Inside a disk drive, a connector passes through a window in the floor, and this part holds it down on its foam gasket, which pushes back with up to 20 N. Datum: centre line, connector end and underside. The connector's flange, 13 x 22 mm, is centred at (28, 38); with the cable's foil on it, its top must end up at height 10.2. Bosses with M2 threads, also at 10.2, stand at (22.5, 19.5), (31, 53.5) and (16.3, 25.9). The arm's flex cable ends upright near (13.5, 38), 65° from the x axis, between heights 14.5 and 23, and must be held there along its last 4 mm. A filter housing stands on the part at height 12, shares the third thread, and has a 2.5 mm blind hole at (31.5, 60.5) to locate it. The housing is hollow over the connector, and a desiccant pack under its roof reaches down to 14.8. Yearly quantity: 2,000,000.

Since it must press a gasket evenly and also hold a cable upright, a moulding in PBT-GF30 suits: stiff, insulating, and all its features rise from a flat underside.

The plate is 1.8 mm thick and fills the height between bosses and housing. Screws at two bosses clamp it on both sides of the connector, 35 mm apart. In between, the gasket would bow it, so two ribs, 1.2 mm wide and 2.4 high, run across the flange. They roughly triple the bending stiffness, and end 0.4 mm below the desiccant. A third 2.4 mm hole lets the housing's screw through.

The cable is glued to a post of 4.6 x 1.8 mm that rises to 23 mm, as high as the cable. The plate's edge is cut back in line with the post's face, so the cable's tail can drop straight down and pass underneath. A peg, 2.2 mm across and 2 high, locates the housing. The post has 0.6° of draft, ribs and peg 1°.

CAD program (CadQuery, mm):

```python
"""Flex bracket."""

from math import copysign, radians, tan
import cadquery as cq

PIVOT = (-3.3, 60.2)
ARM_ANGLE = 50
FLEX_FACE = 6.1
FLEX_ANGLE = 15
GUIDE_T = 0.4
GUIDE_R = 0.7
GUIDE_LEGS = (10.5, 3.2)
GUIDE_TURN = 155
GUIDE_START = 1.8
FLEX_T, FLEX_ZS, FLEX_RUNS, FLEX_LOOP_R, FLEX_LOOP, FLEX_TAIL_W = 0.1, (14.5, 23), (9.7, 12), 6.7, 155, 4
FEED_TOP = 10.1
BRACKET_Z, BRACKET_T = FEED_TOP + FLEX_T, 1.8
BRACKET_SCREWS, BRACKET_PEG, PEG_D, PEG_H = [(22.5, 19.5), (31, 53.5)], (31.5, 60.5), 2.4, 2.5
BRACKET_RIBS, BRACKET_RIB, BRACKET_RIB_H = [(26, 37.2), (30.5, 37.2)], (1.2, 24.6), 2.4  # over the gasket
BRACKET = [(12, 22, 2), (19, 22, 0.8), (19.5, 16.6, 2.4), (33, 16.6, 2), (40, 33, 3), (38.5, 66, 3), (25, 62, 3), (22, 45, 2), (16, 42.5, 1)]
HOUSING_Z = BRACKET_Z + BRACKET_T
WELL = (16.3, 25.9)


def oblong(w, h, r):
    return cq.Sketch().rect(w, h).vertices().fillet(r)


def drafted(w, h, r, height, draft):
    """A rounded block on the XY plane that shrinks with draft toward its top."""
    by = height * tan(radians(draft))
    top = oblong(w - 2 * by, h - 2 * by, r - by).moved(cq.Location((0, 0, height)))
    return cq.Workplane("XY").placeSketch(oblong(w, h, r), top).loft(ruled=True)


def move(x, y=0, z=0):
    return cq.Location((x, y, z))


def turn(angle):
    return cq.Location((0, 0, 0), (0, 0, 1), angle)


def bend(radius, angle):
    """The step along an arc that sets out along x, to the left if the angle is positive."""
    side = copysign(radius, angle)
    return move(0, side) * turn(angle) * move(0, -side)


ON_ARM = move(*PIVOT) * turn(ARM_ANGLE)
ON_BLOCK_SIDE = ON_ARM * turn(FLEX_ANGLE) * move(0, -FLEX_FACE)

# The cable lies on a thin guide along the arm's side, turns round in the guide's hook, runs on and loops back
depth = GUIDE_T + FLEX_T / 2
hook = ON_BLOCK_SIDE * move(GUIDE_START - GUIDE_LEGS[0], -depth) * turn(180) * bend(GUIDE_T + GUIDE_R - depth, GUIDE_TURN)
loop = hook * move(FLEX_RUNS[0]) * bend(FLEX_LOOP_R, -FLEX_LOOP)
FLEX_END = loop * move(FLEX_RUNS[1])  # x along the cable, y toward the bracket's post

edge = [(FLEX_END * move(x, FLEX_T / 2)).toTuple()[0][:2] for x in (-FLEX_TAIL_W - 1, 3)]
bracket = (
    cq.Workplane("XY", origin=(0, 0, BRACKET_Z))
    .polyline([(x, y) for x, y, _ in BRACKET] + edge)
    .close()
    .extrude(BRACKET_T)
)
for x, y, r in BRACKET:
    corner = cq.selectors.NearestToPointSelector((x, y, BRACKET_Z + BRACKET_T / 2))
    bracket = bracket.edges(corner).fillet(r)

post = drafted(FLEX_TAIL_W + 0.6, 1.8, 0.4, FLEX_ZS[1] - HOUSING_Z, 0.6)
post_place = FLEX_END * move(-FLEX_TAIL_W / 2, FLEX_T / 2 + 0.9, HOUSING_Z)
bracket = bracket.union(cq.Workplane(obj=post.val().moved(post_place)))

for x, y in BRACKET_RIBS:
    bracket = bracket.union(drafted(*BRACKET_RIB, 0.4, BRACKET_RIB_H, 1).translate((x, y, HOUSING_Z)))

peg_r, peg_h = (PEG_D - 0.2) / 2, PEG_H - 0.5
peg = cq.Solid.makeCone(peg_r + peg_h * tan(radians(1)), peg_r, peg_h, cq.Vector(*BRACKET_PEG, HOUSING_Z))
bracket = bracket.union(cq.Workplane(obj=peg))

bracket = (
    bracket.copyWorkplane(cq.Workplane("XY", origin=(0, 0, HOUSING_Z)))
    .pushPoints([*BRACKET_SCREWS, WELL])
    .hole(2 * 1.2)
)

result = bracket
```
